A glass encoder disc has to turn with a motor shaft at up to 6,000 rpm, and this part joins them. Zero is the shim against which it bears; the shim lies on a bearing's inner ring, 15.1 mm across, which the part must also clamp. The shaft end is 8.025 mm in diameter, reaches to 6.35 mm, and has an M3 thread in its centre. The disc is 34 mm across and 1 mm thick with a 12 mm bore; its front face lies at 9.35 mm, and it needs 0.2 mm of play all round to be centred by its track before bonding. Up to 6.85 mm there is a fixed hole of about 15 mm, and up to 7.65 mm a board with an inner radius of 9.8 mm. It runs near 100 °C. 100,000 a year.

The disc's face must run true to the shaft, which makes this a turned part: 6061 bar, parted off and finished on the disc's side.

The bore is 8 mm, a press of 0.025 mm on the shaft. Aluminium outgrows steel by about 0.008 mm at 100 °C, so 0.017 mm still grips. The bore ends at 7.35 mm, 1 mm beyond the shaft's end, so the hub always lands on the shim and never on the shaft. A 3.5 mm web with a 3.4 mm hole takes an M3 screw, whose pull clamps shim and inner ring.

The body is 13.5 mm across and clears the 15 mm hole. Behind it a flange widens to 17.5 mm, 1.3 mm thick, and gives the disc a bonding face 2.75 mm wide; it starts at 8.05 mm, past the board. A nose of 11.6 mm leaves the 0.2 mm of play.

The model, in build123d:

```python
"""Disc hub."""

from build123d import *

TIE_CLEAR = 3.4
LEAD = 0.4  # lead-in chamfer
PAD_AT = 72.5
DECK_AT = 80
RETAINER_AT = PAD_AT + 0.15  # the rear bearing stands so far out of its seat, so that the retainer clamps it
HUB_SEAT_D = 8
DETECTOR_BOARD = (9.8, 22, 0.8, (218, 322))  # inner and outer radius, thickness, from and to which angle
SENSOR, RETICLE, OPTICAL_GAP = (4, 4, 0.9), (3.8, 3.8, 0.55), 0.25  # the gap lies between the chrome faces of reticle and disc
SENSOR_AT = DECK_AT + DETECTOR_BOARD[2]
DISC, DISC_AT = (12, 34, 1), SENSOR_AT + SENSOR[2] + RETICLE[2] + OPTICAL_GAP  # bore, outside, thickness
DISC_PLAY = 0.2  # all round its bore: the disc is centred by its track, to 3 um, before it is bonded
SHIM = (8.1, 14, 0.5)  # chosen from 0.2 to 0.8, in steps of 0.05, to set the optical gap
HUB_AT = RETAINER_AT + SHIM[2]
HUB_D, HUB_FLANGE, HUB_WEB_AT, HUB_END_AT = 13.5, (17.5, 1.3), 80.5, 84


def section(points):
    """Half section (radius, z) of a round body."""
    with BuildSketch(Plane.XZ) as half:
        Polygon(*points, align=None)
    return half.sketch


HUB_L, HUB_SEAT = HUB_END_AT - HUB_AT, DISC_AT - HUB_AT  # z = 0 bears on the shim, and through it on the rear bearing's inner ring
HUB_FRONT = [(HUB_D / 2 - LEAD / 2, 0), (HUB_D / 2, LEAD / 2), (HUB_D / 2, HUB_SEAT - HUB_FLANGE[1]), (HUB_FLANGE[0] / 2, HUB_SEAT - HUB_FLANGE[1]), (HUB_FLANGE[0] / 2, HUB_SEAT)]
HUB_REAR = [(DISC[0] / 2 - DISC_PLAY - LEAD, HUB_L), (DISC[0] / 2 - DISC_PLAY, HUB_L - LEAD), (DISC[0] / 2 - DISC_PLAY, HUB_SEAT), (HUB_FLANGE[0] / 2, HUB_SEAT)]
HUB_BORE = [(HUB_SEAT_D / 2 + LEAD, 0), (HUB_SEAT_D / 2, LEAD), (HUB_SEAT_D / 2, HUB_WEB_AT - HUB_AT), (TIE_CLEAR / 2, HUB_WEB_AT - HUB_AT), (TIE_CLEAR / 2, HUB_L)]

with BuildPart() as hub:
    revolve(section([*HUB_FRONT, *HUB_REAR[-2::-1], *HUB_BORE[::-1]]), Axis.Z)

result = hub.part
```
